Design the plate behind a drone's downward lamp. It gathers 10 W from the lamp board and delivers it to four metal posts that lead up to the frame.

From the plate's centre: the posts stand on top at (±26.5, ±26.5), and M3 screws with 5.5 mm heads come through from below at the same places. The lamp board lies underneath on a thin pad. It is 62 mm across, its corners are cut back 14 mm, and M3 screws at (±20, ±20) hold it from below and need threads here. The board's back must stay insulated from the frame.

A plastic battery tray lies 3 mm above the plate and rests on it round the posts, with 15 N at each in a hard landing. The cover's walls leave 31.4 mm to either side of the centre. Dew gets in. Yearly need: 2,000.

The plate moves heat sideways, from LEDs across its face to posts at its corners, so it is sheet aluminium: 5052-H32, 2 mm thick, laser cut and drilled.

It is 62 mm square. That backs the whole lamp board, puts a post on each corner, and still passes between the cover's walls. The corners are rounded by 4.5 mm, concentric with the post screws, and leave 1.75 mm of metal outside each screw head. Those heads bear right under the posts, so the tray's load hardly bends the plate.

For the board's screws I drill 4.2 mm holes for self-clinching nuts. The nuts stand 1.5 mm high in the 3 mm under the tray, and give more thread than 2 mm of soft sheet.

Clear anodising adds an insulating skin behind the pad, and protects the metal from dew.

The part in build123d (millimetres):

```python
"""Heat spreader."""

from build123d import *

ROTORS = {  # name: side in x, side in y, hand (1 is anticlockwise from above), angle of the blades
    "front right": (-1, 1, 1, 3), "rear left": (1, -1, 1, -6),
    "rear right": (1, 1, -1, 7), "front left": (-1, -1, -1, 26)}
QUARTERS = [(i, j) for i, j, _, _ in ROTORS.values()]
M3_CLEAR = 3.4
CLINCH_HOLE = 4.2
HANGER_XY = 26.5
SPREADER_T = 2
LAMP_HALF = 31
LAMP_SCREW_XY = 20
HANGERS = [(x * HANGER_XY, y * HANGER_XY) for x, y in QUARTERS]
LAMP_SCREWS = [(x * LAMP_SCREW_XY, y * LAMP_SCREW_XY) for x, y in QUARTERS]


def rounded(corners, radius=0):
    """A face through corners (x, y) or (x, y, radius)."""
    with BuildSketch(mode=Mode.PRIVATE) as sketch:
        Polygon(*[c[:2] for c in corners], align=None)
        for c in corners:
            if r := c[2] if len(c) > 2 else radius:
                fillet(sketch.vertices().sort_by_distance((c[0], c[1], 0))[0], r)
    return sketch.sketch


def oblong(x0, x1, y0, y1):
    return [(x0, y0), (x1, y0), (x1, y1), (x0, y1)]


def plate(outline, thickness, cutouts=(), holes=()):
    """A flat piece: its outline and cut-outs as faces, and its round holes (diameter, places)."""
    with BuildPart() as flat:
        with BuildSketch():
            add(outline)
            for cutout in cutouts:
                add(cutout, mode=Mode.SUBTRACT)
            for d, places in holes:
                with Locations(*places):
                    Circle(d / 2, mode=Mode.SUBTRACT)
        extrude(amount=thickness)
    return flat.part


def spreader_plan():
    outline = rounded(oblong(-LAMP_HALF, LAMP_HALF, -LAMP_HALF, LAMP_HALF), LAMP_HALF - HANGER_XY)
    return dict(outline=outline, thickness=SPREADER_T, holes=[(M3_CLEAR, HANGERS), (CLINCH_HOLE, LAMP_SCREWS)])


result = plate(**spreader_plan())
```
